- The grip of a coping saw, in line with the blade, for light pulling strokes and for turning the blade.
- Datum: the rear face of a metal collar, 19 mm across. Distances run backward from it.
- The collar has a socket 16 across and 6.5 deep, open toward the handle, to hold its neck.
- A metal stud lies on the axis, 9.8 across, from the socket's floor to 38.5 behind the datum. It carries the pull and the twist.
- The hand is 100 mm wide, bare, and may twist with 3 N m or push sideways with about 27 N.
- At most 33 mm thick and 160 long behind the datum, to fit the saw's box.
- Damp, unheated workshops. 1,000 a year.

For a hand 100 mm wide the grip is 122.5 mm long. Three tangent arcs shape it: from a slim front for thumb and forefinger, 18.4 mm at the collar, to a swell of 30 mm at 80 mm back, and down again to a rounded butt. At the swell, 3 N m needs 200 N of friction from the palm, which a full grip gives.

Beech turned with the grain along the axis is strong lengthwise, pleasant to bare hands and cheap to shape on a lathe. Varnish slows the uptake of damp.

The neck is the weak place, as the stud's 10 mm hole leaves only 2.9 mm of wood there. So the front ends in a tenon 15.8 mm across and 6.3 long, which the collar bands against splitting. The tenon is 0.2 mm shorter than the socket, so the handle's shoulder seats first. The hole ends 1 mm beyond the stud. Stud and tenon both have 0.1 mm a side for epoxy.

CAD program (OpenSCAD, mm):

```openscad
// Handle.

$fn = 96;

END_GAP = 0.2; // between the tenon's end and the socket's floor
SOCKET_L = 6.5;
FERRULE_D = 16; // the collar's socket, which bands the handle's neck
COLLAR = [9.2, 0];
THROW = [11.4, 28];
SWELL = [15, 80];
BUTT = [9.3, 122.5];
BUTT_R = 2.5;
TANG_D = 10;
TANG_L = 45;
TANG_ROOM = 1;
GLUE_GAP = 0.2;
WOOD_TENON_L = SOCKET_L - END_GAP;
TANG_HOLE_L = TANG_L + TANG_ROOM - END_GAP;

ARC_STEPS = 32;
eps = 0.01;

// the arc from swell to butt, and the rounding at its end
dx = SWELL[0] - BUTT[0];
dz = BUTT[1] - SWELL[1];
belly_r = (dx^2 + dz^2) / (2 * dx);
belly_x = SWELL[0] - belly_r;
round_dz = dz - BUTT_R;
round_dx = sqrt((belly_r - BUTT_R)^2 - round_dz^2);
k = belly_r / (belly_r - BUTT_R);
round_end = [belly_x + k * round_dx, SWELL[1] + k * round_dz];

// arcs through pts, each tangent to the one before; heading is the
// direction at the first point, which is itself left out
function tangent_arcs(pts, heading, i = 0) =
    i >= len(pts) - 1 ? [] :
    let (
        chord = pts[i + 1] - pts[i],
        chord_a = atan2(chord[1], chord[0]),
        turn = chord_a - heading
    )
    concat(
        [for (j = [1 : ARC_STEPS])
            let (a = turn * j / ARC_STEPS)
            pts[i] + norm(chord) * sin(a) / sin(turn)
                * [cos(heading + a), sin(heading + a)]],
        tangent_arcs(pts, 2 * chord_a - heading, i + 1)
    );

module handle() {
    round_start = [belly_x + round_dx, BUTT[1]];
    rotate_extrude()
        polygon(concat(
            [[0, 0], [0, BUTT[1]], round_start],
            tangent_arcs([round_start, round_end, SWELL, THROW, COLLAR], 0)
        ));
}

// tenon inside the collar, and the tang's hole
module tenon() {
    translate([0, 0, -WOOD_TENON_L])
        cylinder(d = FERRULE_D - GLUE_GAP, h = WOOD_TENON_L + eps);
}

module tang_hole() {
    translate([0, 0, -WOOD_TENON_L - eps])
        cylinder(d = TANG_D, h = TANG_HOLE_L + eps);
}

difference() {
    union() {
        handle();
        tenon();
    }
    tang_hole();
}
```
